- Protects the encoder at the rear of a servo motor and carries its cable connector. Sizes in mm; z rearward, y up from the shaft's axis.
- Seat: flat plastic plate at z = 149, 90 square, 110 across clipped corners. M4 threads lie below it on a 100 circle at 45°.
- Encoder inside: 74 across to z = 153, then a 60 board; its plug reaches z = 181.5.
- Connector: points up, axis at z = 168; flange 38.1 square; M3 screws on a 29.4 square; barrel 28.6 across, with solder cups to 13 below the flange. It comes with a 1 mm flat gasket. Six wires run from it to the plug.
- The motor may end no further back than z = 210.
- Coolant jets, IP65; the inside must stay as cool as it can.
- 6,000 pieces yearly.

A round pot with a square turret on top, wanted 6,000 times a year, is a pressure die casting: A380, painted.

The pot is 82 outside with 3 walls, which leaves 1 round the encoder's flange, and closes at z = 187. Metal also spreads the board's heat to the air.

The turret is about 39 wide and milled flat at y = 59 for the connector's gasket. There the solder cups end near y = 47, outside the encoder. One side core forms its opening, 31 across with corners of 11. The barrel passes, and the corners keep about 1.9 of metal beside the M3 threads. Those holes are blind, so they cannot leak. Two pockets from the mouth side hollow out the turret's thick corners.

The foot is a flange 4 thick to the plate's outline. Its face is milled, with an O-ring groove 80 inside and 1.2 deep. The four M4 holes lie outside that ring, so their screws need no seals.

The model, in FreeCAD:

```python
"""Encoder cover."""

import math
import FreeCAD as App
import Part
from FreeCAD import Vector

STOCK = 0.6  # left on pressure die-cast faces that are machined
CORE_DRAFT = 2.5
TAP_DRILL = {3: 2.5, 4: 3.3, 5: 4.2, 6: 5, 8: 6.8}
CLEAR = {3: 3.4, 4: 4.5, 6: 6.6, 8: 9}
CORD_DEPTH = 1.2
CORD_WIDTH = 2.1
PAD_Z = 146.5
PAD_FLATS = 90
PAD_CLIP = 110
PAD_PCD = 100
BREAK_T = 2.5
BREAK_Z = PAD_Z + BREAK_T
BODY_LENGTH = 187
CAP_D = 82
CAP_WALL = 3
CAP_FLANGE_T = 4
CAP_RING = 80
TURRET_W = 38.5
TURRET_TOP = 59
TURRET_CORE = (31, 11)  # across, corner
TURRET_POCKETS = (15.3, 43.5, 4.8, 8)  # place, diameter, depth
RECEPTACLE_THREAD = (8.5, 10)
SIGNAL = dict(z=168, holes=29.4)


def tan(degrees):
    return math.tan(math.radians(degrees))


def polar(radius, degrees):
    return Vector(radius * math.cos(math.radians(degrees)), radius * math.sin(math.radians(degrees)), 0)


def draft(height):
    """How far a cored wall leans over that height."""
    return height * tan(CORE_DRAFT)


def outline(points):
    """The wire along a closed run of points (a, b). A third number rounds that corner."""
    steps = []  # (end, centre of the arc or None)
    for k, (a, b, *size) in enumerate(points):
        here = Vector(a, b, 0)
        if not size:
            steps.append((here, None))
            continue
        back, ahead = ((Vector(*points[n % len(points)][:2], 0) - here).normalize() for n in (k - 1, k + 1))
        reach = size[0] / math.tan(back.getAngle(ahead) / 2)
        centre = here + (back + ahead).normalize() * math.hypot(reach, size[0])
        steps += [(here + back * reach, None), (here + ahead * reach, centre)]
    edges = []
    for (start, _), (end, centre) in zip(steps[-1:] + steps, steps):
        if centre is not None:
            middle = centre + (start + end - centre * 2).normalize() * (start - centre).Length
            edges.append(Part.Arc(start, middle, end).toShape())
        elif (end - start).Length > 1e-6:
            edges.append(Part.LineSegment(start, end).toShape())
    return Part.Wire(edges)


def revolved(*points):
    """A half section (radius, z), revolved about z."""
    face = Part.Face(outline(points))
    face.rotate(Vector(0, 0, 0), Vector(1, 0, 0), 90)
    return face.revolve(Vector(0, 0, 0), Vector(0, 0, 1), 360)


def rounded_rectangle(width, height, corner):
    x, y = width / 2, height / 2
    return outline([(x, -y, corner), (x, y, corner), (-x, y, corner), (-x, -y, corner)])


def clipped_square(flats, across, corner):
    side, radius = flats / 2, across / 2
    x = side - corner
    y = math.sqrt((radius - corner) ** 2 - x ** 2)
    angle = math.degrees(math.atan2(y, x))
    points = [
        Vector(side, -y, 0),
        Vector(side, y, 0),
        Vector(x, y, 0) + polar(corner, angle / 2),
        polar(radius, angle),
        polar(radius, 45),
        polar(radius, 90 - angle),
        Vector(y, x, 0) + polar(corner, 90 - angle / 2),
        Vector(y, side, 0),
    ]
    edges = []
    for k in range(4):
        turn = App.Rotation(Vector(0, 0, 1), 90 * k)
        p = [turn.multVec(point) for point in points]
        edges.append(Part.LineSegment(p[0], p[1]).toShape())
        edges += [Part.Arc(p[n], p[n + 1], p[n + 2]).toShape() for n in (1, 3, 5)]
    return Part.Wire(edges)


def tapered(profile, width, height, corner, length, taper):
    """The profile drawn up from z = 0, with its walls leaning inward."""
    lean = length * tan(taper)
    end = profile(width - 2 * lean, height - 2 * lean, corner - lean)
    end.translate(Vector(0, 0, length))
    return Part.makeLoft([profile(width, height, corner), end], True, True)


def tapped(d, thread, drilled, place, down):
    """A blind tapped hole with the drill's point, down from that place."""
    core = TAP_DRILL[d] / 2
    return [
        Part.makeCylinder(d / 2, thread, place, down),
        Part.makeCylinder(core, drilled, place, down),
        Part.makeCone(core, 0, core / tan(70), place + down * drilled, down),
    ]


def ring(inside, outside, length):
    return Part.makeCylinder(outside / 2, length).cut(Part.makeCylinder(inside / 2, length))


def receptacle_screws(kind):
    return [(x * kind["holes"] / 2, y * kind["holes"] / 2) for x, y in ((1, 1), (-1, 1), (-1, -1), (1, -1))]


PAD_SCREWS = [polar(PAD_PCD / 2, 45 + 90 * k) for k in range(4)]


def turret_core():
    """The side core that opens the cover's turret."""
    across, corner = TURRET_CORE
    core = tapered(rounded_rectangle, across, across, corner, 28, 2)
    core.Placement = App.Placement(Vector(0, TURRET_TOP + 2, SIGNAL["z"]), App.Rotation(Vector(1, 0, 0), 90))
    return core


def cover_hollow():
    face = BREAK_Z - STOCK
    inner, end = CAP_D / 2 - CAP_WALL, BODY_LENGTH - CAP_WALL
    x, y, d, depth = TURRET_POCKETS
    hollow = revolved((0, face), (inner + 0.3, face), (inner - 0.8, end, 1.2), (0, end))
    # cores out the turret's corners
    pocket = revolved((0, face), (d / 2, face), (d / 2 - draft(depth), face + depth, 1), (0, face + depth))
    return [hollow, pocket.translated(Vector(-x, y, 0)), pocket.translated(Vector(x, y, 0))]


def cover_casting():
    face = BREAK_Z - STOCK
    pad = tapered(clipped_square, PAD_FLATS, PAD_CLIP, 3, CAP_FLANGE_T + STOCK, 3)
    pad.translate(Vector(0, 0, face))
    cap = revolved((0, face), (CAP_D / 2 + 2, face), (CAP_D / 2 + 2, BREAK_Z + CAP_FLANGE_T), (CAP_D / 2, BREAK_Z + CAP_FLANGE_T, 1.2),
                   (CAP_D / 2 - 0.7, BODY_LENGTH, 4), (0, BODY_LENGTH))
    casting = pad.fuse(cap).removeSplitter()
    turret = tapered(rounded_rectangle, TURRET_W + 1, 36, 1.5, BODY_LENGTH - face, 1)
    turret.translate(Vector(0, TURRET_TOP + 2 * STOCK - 36 / 2, face))
    casting = casting.fuse(turret).removeSplitter()
    # the two corners where the turret's sides run into the cap
    corners = [e for e in casting.Edges if e.BoundBox.ZLength > 20 and 30 < e.CenterOfMass.y < 40]
    casting = casting.makeFillet(1, corners)
    for core in cover_hollow() + [turret_core()]:
        casting = casting.cut(core)
    return casting


# machined at the break and on top of the turret
cover = cover_casting().common(Part.makeBox(200, 100 + TURRET_TOP, 100, Vector(-100, -100, BREAK_Z)))
cover = cover.cut(ring(CAP_RING, CAP_RING + 2 * CORD_WIDTH, CORD_DEPTH).translated(Vector(0, 0, BREAK_Z)))
for screw in PAD_SCREWS:
    cover = cover.cut(Part.makeCylinder(CLEAR[4] / 2, 20, screw + Vector(0, 0, BREAK_Z - 5)))
for x, z in receptacle_screws(SIGNAL):
    for tool in tapped(3, *RECEPTACLE_THREAD, Vector(x, TURRET_TOP, SIGNAL["z"] + z), Vector(0, -1, 0)):
        cover = cover.cut(tool)

result = cover
Part.show(result)
```
